Design the driven pulley on the hollow input shaft of a robot's forearm reducer. The shaft is 28 mm across, with a key 3 mm wide that stands 1.2 mm out. The pulley slips on against a shoulder next to the reducer, and a circlip holds it 9.5 mm further out.

The belt is an HTD 3M, 6 mm wide, with its middle 5.5 mm from the shoulder. The motor's pulley has 25 teeth, and the belt stage should slow down by 1.6. In assembly the belt already hangs on the motor, inside a closed housing, and reducer and pulley are pushed into its loop together, circlip end first. Peak torque is 1 N·m at about 3,200 rpm, dry. 400 a year.

25 teeth times 1.6 makes 40. On a 3 mm pitch that is 37.4 mm over the tips, and a 28 mm bore leaves little metal under the teeth. Stock pulleys aren't made with such a bore, so I turn this one from 7075, mill the grooves and broach the keyway.

The thinnest place is where the keyway lies under a groove: 17.4 − 15.4 = 2 mm. The load is small. 1 N·m is 52 N at the belt, and 71 N on the key, about 8 MPa on its side.

The toothed part is 8 mm wide for the 6 mm belt. There is one flange, 1.5 mm thick and 2 mm above the tips, on the shoulder's side. The other end stays open, because it has to slide into the hanging belt; the motor's pulley must carry the flange for that side. Flange and teeth together fill the 9.5 mm up to the circlip, so no hub or set screw is needed.

The part in CadQuery (millimetres):

```python
"""J4 input pulley."""

import math
import cadquery as cq

LEAD_IN = 0.5
teeth, pitch, width, bore = 40, 3, 8, 28
key_w, proud = 3, 1.2  # width, and how far it stands out
pitch_line, groove_w, depth, tip = 0.38, 1.9, 1.3, 0.25  # pitch line over the tips, groove width, groove depth, tip radius
PULLEY_FLANGE = 1.5
PULLEY_LIP = 2

tip_radius = round(teeth * pitch / math.tau - pitch_line, 2)
key_to = bore / 2 + proud + 0.2

# Teeth from z = 0 up, flange below.
toothed = (
    cq.Workplane("XY")
    .circle(tip_radius)
    .extrude(width)
    .polarArray(tip_radius, 0, 360, teeth)
    .slot2D(2 * depth, groove_w)
    .cutBlind(width)
    .edges("|Z")
    .filter(lambda e: math.hypot(e.Center().x, e.Center().y) > tip_radius - 0.01)
    .fillet(tip)
)
flange = cq.Workplane("XY").circle(tip_radius + PULLEY_LIP).extrude(-PULLEY_FLANGE)

keyway = cq.Workplane("XY").box(key_to, key_w, 60, centered=(False, True, True))

result = (
    toothed.union(flange)
    .faces(">Z")
    .workplane(origin=(0, 0, 0))
    .hole(bore)
    .edges("%CIRCLE")
    .filter(lambda e: abs(e.radius() - bore / 2) < 0.001)
    .chamfer(LEAD_IN)
    .cut(keyway)
)
```
